Fitters need to read the current range, supply and accuracy class of our cable sensor with the cabinet open. The place for this is the top of the housing: a flat, moulded pad of glass-filled PBT, nearly 24 mm across by 15 mm along the cable inside its rounded edges.

The marking has to stay legible and in place for the life of the sensor, at 70 °C and with condensation at night. It is applied by hand as one of the last steps. The print will change with the current range, while the housing stays the same.

Since the print changes and the housing doesn't, I keep the marking out of the mould and use a self-adhesive label. Polyester film stands 70 °C and damp, where paper would lift and smear.

It is 19 x 14 mm and 0.1 mm thick. That leaves 0.5 mm to the pad's rounded edges along the cable and about 2 mm across, so a label put on by hand still lies wholly on the flat. An edge hanging over the rounding would start to peel.

The corners are rounded to 0.5 mm for the same reason, and a steel-rule die cuts them easily.

The part in build123d (millimetres):

```python
"""Rating label."""

from build123d import *

FILM, LABEL_R = 0.1, 0.5
RATING_LABEL = (19, 14)
size = RATING_LABEL

with BuildPart() as film:
    with BuildSketch():
        RectangleRounded(*size, LABEL_R)
    extrude(amount=FILM)

result = film.part
```
